Six posts hold two flat rings parallel, to make the cage of a plug-in contact for 1600 A.

What the post meets, measured from its own axis and mid-length:

- The rings' inner faces lie 17.75 mm to either side of the middle. Each ring is 1.5 mm thick with a 3.1 mm hole.
- Copper plates slide past on two sides, as close as 3.3 mm from the axis.
- On the side away from the cage's centre, a stretched spring passes 2.9 mm from the axis.
- Beyond each ring's outer face, 1.5 mm is free.

The joint is permanent and must keep the rings square. A fitter may push along the cage's axis with 200 N, shared by the six. The post stands beside a strong 50 Hz field, indoors, with some grease. The contact sells on price, and 120,000 posts are needed a year.

A permanent joint with only 1.5 mm of room outside the rings points to a riveted end, not a screw. The body is 5 mm in diameter and 35.5 mm long, so its square shoulders set the rings' distance. It leaves 0.8 mm to the plates and 0.4 mm to the spring.

Each end steps down to a 3 mm shank that passes through the ring and is riveted to a head 4.5 mm across and 1.2 mm high. Before riveting, the shank carries a tail with about the head's volume, chamfered 0.5 mm to find the hole.

Even at 120,000 a year I turn it from annealed 5 mm bar, on an automatic lathe. Cold-heading would squeeze the ends from 5 to 3 mm, which reduces the section by 64%: too much for 304 in one blow, and the shanks would come out so hard that their heads could crack in riveting. Turning leaves them soft, and takes off only about 12% of the metal. Stainless 304 turns only slightly magnetic when cold-formed, and doesn't rust. The push is 33 N a post, under 5 MPa in the shank, so strength decides nothing here.

The model, in build123d:

```python
"""Spacer post. Before riveting, each shank has a chamfered tail of its head's volume."""

from build123d import *

RING_T = 1.5
RING_Z = (1.5, 38.5)
POST_D = 5
POST_L = RING_Z[1] - RING_Z[0] - RING_T
POST_EDGE = 0.2
SHANK_D = 3
SHANK_LEAD = 0.5  # chamfer that finds the ring's hole
HEAD_D, HEAD_H, HEAD_EDGE = 4.5, 1.2, 0.8
riveted = True

with BuildPart() as head:
    Cylinder(HEAD_D / 2, HEAD_H, align=(Align.CENTER, Align.CENTER, Align.MIN))
    fillet(head.edges().sort_by(Axis.Z)[-1], HEAD_EDGE)
with BuildPart() as post:
    Cylinder(POST_D / 2, POST_L)
    fillet(post.edges().filter_by(GeomType.CIRCLE), POST_EDGE)
    with BuildSketch() as shank:
        Circle(SHANK_D / 2)
    tail = 0 if riveted else head.part.volume / shank.sketch.area
    extrude(amount=POST_L / 2 + RING_T + tail)
    if riveted:
        with Locations((0, 0, POST_L / 2 + RING_T)):
            add(head.part)
    else:
        chamfer(post.edges().sort_by(Axis.Z)[-1], SHANK_LEAD)
    mirror(about=Plane.XY)

result = post.part
```
